In a robot's wrist drive, this shaft takes a motor's torque from a coupling and passes it to a gear. Datum: the front end of its front bearing; distances run along the shaft to the rear.
- Gear: 67 teeth, module 2, 20 wide, from 13 to 33; centre distance 84.
- A second gear, 138 across on the first one's axis, begins at 36 and ends at 56.
- Bearings: 15×32×9, from 0 and from 63.
- Oil seal for a 15 mm shaft, from 76 to 83.
- A loose ring, bore 15.1, from 86 to 92.5, carries the coupling's spring; its push forward must reach the shaft.
- Coupling: sliding spline, 16 teeth, module 0.8, pressure angle 20°; it begins at 101.
- 26 N m peak both ways, 6,600 rpm, in oil. 500 a year.

A centre distance of 84 mm with a 67-tooth gear leaves 17 teeth, about the fewest that a hob cuts at 20° without undercut. At 26 N m the tooth force is 26 / 0.017 = 1.5 kN. Teeth and shaft are one piece of 16MnCr5, since a separate pinion would have little metal left over a 15 mm bore. It is turned, hobbed and case-hardened, and its journals are ground.

The teeth are 22 mm wide and overlap the gear by 1 mm at each end. They stop 2 mm before the second gear, which the 20 mm shaft behind them clears by 5 mm.

A circlip groove at 85 takes the spring's push. Behind the ring the shaft narrows to 10.7 mm for 11 mm, so the hob can run out. That neck is the weakest section: 26 N m gives 108 MPa of shear. The spline is 22 mm long, and the whole shaft 127 mm.

The part in build123d (millimetres):

```python
"""A4 pinion. Z runs to the rear from the wrist's centre; the brief's datum, the front end of the front bearing, is at Z 357."""

import math
from collections import namedtuple
from build123d import *

PLAY = 0.1  # off a running diameter
LEAD_IN = 0.5
WRIST_MODULE = 2
WRIST_PINION_TEETH = 17
WRIST_GEAR_W = 20
GEARCASE_X = -420
GEAR_FLOOR_X = -366
A5_GEAR_X, A4_GEAR_X = -413, -390
SHAFT_D = 15
JOURNAL_D = SHAFT_D + 0.01  # k6, in a ball bearing
SPLINE_MODULE, SPLINE_TEETH, SPLINE_PLAY, SPLINE_NECK = 0.8, 16, 0.03, 10.7  # hardened and greased; a motor's peak gives 14 MPa on the flanks and 110 in the neck
BACKLASH = 0.12  # off a tooth's thickness; after hardening, a gear cutter hones the pinion's flanks, which run in oil
Bearing = namedtuple("Bearing", "bore outside width")
B6002 = Bearing(15, 32, 9)
Circlip = namedtuple("Circlip", "groove slot thickness width lug gap hole")
SHAFT_CIRCLIP = Circlip(14.3, 1.1, 1, 2.2, 3.6, 3.3, 1.7)
UP = (0, 0, 1)
CUT = Mode.SUBTRACT


def polar(radius, angle):
    return radius * math.cos(math.radians(angle)), radius * math.sin(math.radians(angle))


def outline(corners, inset=0):
    """A face through corners (u, v) or (u, v, radius), its edges moved in by inset."""
    spots = [Vector(c[0], c[1]) for c in corners]
    hand = math.copysign(1, sum(a.cross(b).Z for a, b in zip(spots, spots[1:] + spots[:1])))
    turns = []
    for k, corner in enumerate(corners):
        come, go = (spots[k] - spots[k - 1]).normalized(), (spots[(k + 1) % len(spots)] - spots[k]).normalized()
        bend = math.atan2(come.cross(go).Z, come.dot(go))
        tip = spots[k] + Vector(UP).cross(come + go).normalized() * (hand * inset / math.cos(bend / 2))
        radius = max(corner[2] - math.copysign(1, bend * hand) * inset, 3) if len(corner) > 2 else 0
        run = radius * abs(math.tan(bend / 2))
        turns.append([tip - come * run, tip + (go - come).normalized() * (radius / math.cos(bend / 2) - radius), tip + go * run] if radius else [tip])
    edges = []
    for before, turn in zip(turns[-1:] + turns, turns):
        edges += [Edge.make_line(before[-1], turn[0])] + ([Edge.make_three_point_arc(*turn)] if len(turn) > 1 else [])
    face = Face(Wire(edges))
    return face if face.normal_at().Z > 0 else -face


def oblong(u0, u1, v0, v1, radius=0):
    return [(u, v, radius) if radius else (u, v) for u, v in ((u0, v0), (u1, v0), (u1, v1), (u0, v1))]


def upright(face, z0, z1):
    """A plan (x, y) drawn out from z0 to z1."""
    return Solid.extrude(Plane.XY.offset(z0) * face, (0, 0, z1 - z0))


def stepped(start, *steps, bore=False, edge=LEAD_IN):
    """A turned contour (diameter, z) from steps (diameter, z at its end), with a chamfer on each outside corner."""
    sign, air = (-1, 1e9) if bore else (1, 0)
    sizes, contour = [air, *(d for d, _ in steps), air], []
    for k, (d, end) in enumerate(steps):
        first, last = (d and edge and sign * (d - other) > 2.5 * edge for other in (sizes[k], sizes[k + 2]))
        contour += [(d - 2 * sign * edge, start), (d, start + edge)] if first else [(d, start)]
        contour += [(d, end - edge), (d - 2 * sign * edge, end)] if last else [(d, end)]
        start = end
    return contour


Round = namedtuple("Round", "outside inside grooves", defaults=((), ()))  # grooves: (diameter at the mouth, at the floor, z0, z1)


def turned(shape):
    """The solid of a Round."""
    inside = list(shape.inside or [(0, shape.outside[0][1]), (0, shape.outside[-1][1])])
    with BuildPart() as piece:
        with BuildSketch(Plane.XZ):
            add(outline([(d / 2, z) for d, z in [*shape.outside, *inside[::-1]]]))
            for mouth, floor, z0, z1 in shape.grooves:
                add(outline(oblong(mouth / 2, floor / 2, z0, z1)), mode=CUT)
        revolve(axis=Axis.Z)
    return piece.part


def circlip_groove(z):
    return JOURNAL_D, SHAFT_CIRCLIP.groove, z, z + SHAFT_CIRCLIP.slot


def half_tooth(module, teeth, radius, play=BACKLASH, spiral=0):
    """Half the angle, in degrees, that a 20 degree involute tooth covers at a radius."""
    pressure = math.atan(math.tan(math.radians(20)) / math.cos(math.radians(spiral)))
    base = module * teeth / 2 * math.cos(pressure)
    involute = lambda a: math.tan(a) - a
    return math.degrees((math.pi / 2 - play / module) / teeth + involute(pressure) - involute(math.acos(min(base / radius, 1))))


def tooth_outline(module, teeth, play, root, tip):
    """A tooth lies on +X."""
    foot = max(root, module * teeth / 2 * math.cos(math.radians(20)))
    edges = []
    for k in range(teeth):
        spot = lambda r, side, k=k: polar(r, 360 * k / teeth + side * half_tooth(module, teeth, r, play))
        for side in (-1, 1):
            edges.append(Edge.make_three_point_arc(*(spot(r, side) for r in (foot, (foot + tip) / 2, tip))))
            if foot > root:
                edges.append(Edge.make_line(spot(root, side), spot(foot, side)))
        edges += [Edge.make_line(spot(tip, -1), spot(tip, 1)), Edge.make_line(spot(root, 1), spot(root, -1, k + 1))]
    return Wire.combine(edges)[0]


def toothed(module, teeth, z0, z1, play=BACKLASH):
    """The ring that a hob takes off a gear blank."""
    tip = module * (teeth / 2 + 1.15)
    return upright(Face(Wire.make_circle(tip + 2), [tooth_outline(module, teeth, play, module * (teeth / 2 - 1.25), tip)]), z0, z1)


Teeth = namedtuple("Teeth", "module count z0 z1 play", defaults=(BACKLASH,))


def tip_d(teeth):
    return teeth.module * (teeth.count + 2)


def gear(blank, teeth, *cuts):
    with BuildPart() as piece:
        add(turned(blank))
        add(toothed(*teeth), mode=CUT)
        if cuts:
            add(cuts, mode=CUT)
    return piece.part


SPACER_LENGTH, PINION_CIRCLIP_Z = 6.5, 442  # back from the wrist's centre
PINION_SPACER_Z = PINION_CIRCLIP_Z + SHAFT_CIRCLIP.thickness + PLAY / 2
SPLINE_END, SPLINE_RUN_OUT = 484, 11


def spline(z0, z1):
    return Teeth(SPLINE_MODULE, SPLINE_TEETH, z0, z1, SPLINE_PLAY)


def splined_end(spacer_z):
    """A shaft's end behind its spacer ring: the teeth, and the contour with a lead-in for the seal's lip and a neck for the hob."""
    neck = round(spacer_z + SPACER_LENGTH) + 1
    teeth = spline(neck + SPLINE_RUN_OUT, SPLINE_END)
    return teeth, [(JOURNAL_D, neck - 4), (SPLINE_NECK, neck), (SPLINE_NECK, teeth.z0), (tip_d(teeth), teeth.z0), (tip_d(teeth), teeth.z1 - 1.5), (tip_d(teeth) - 3, teeth.z1)]


PLATE_FRONT = -GEARCASE_X
PINION_SPLINE, PINION_TAIL = splined_end(PINION_SPACER_Z)
A4_PINION_TEETH, A5_PINION_TEETH = (Teeth(WRIST_MODULE, WRIST_PINION_TEETH, -x - WRIST_GEAR_W - 1, 1 - x) for x in (A4_GEAR_X, A5_GEAR_X))


def pinion_blank(teeth):
    body = stepped(-GEAR_FLOOR_X - B6002.width, (JOURNAL_D, -GEAR_FLOOR_X), (20, teeth.z0), (tip_d(teeth), teeth.z1), (20, PLATE_FRONT), (JOURNAL_D, SPLINE_END))
    return Round(body[:-2] + PINION_TAIL, grooves=[circlip_groove(PINION_CIRCLIP_Z)])


result = gear(pinion_blank(A4_PINION_TEETH), A4_PINION_TEETH, toothed(*PINION_SPLINE))
```
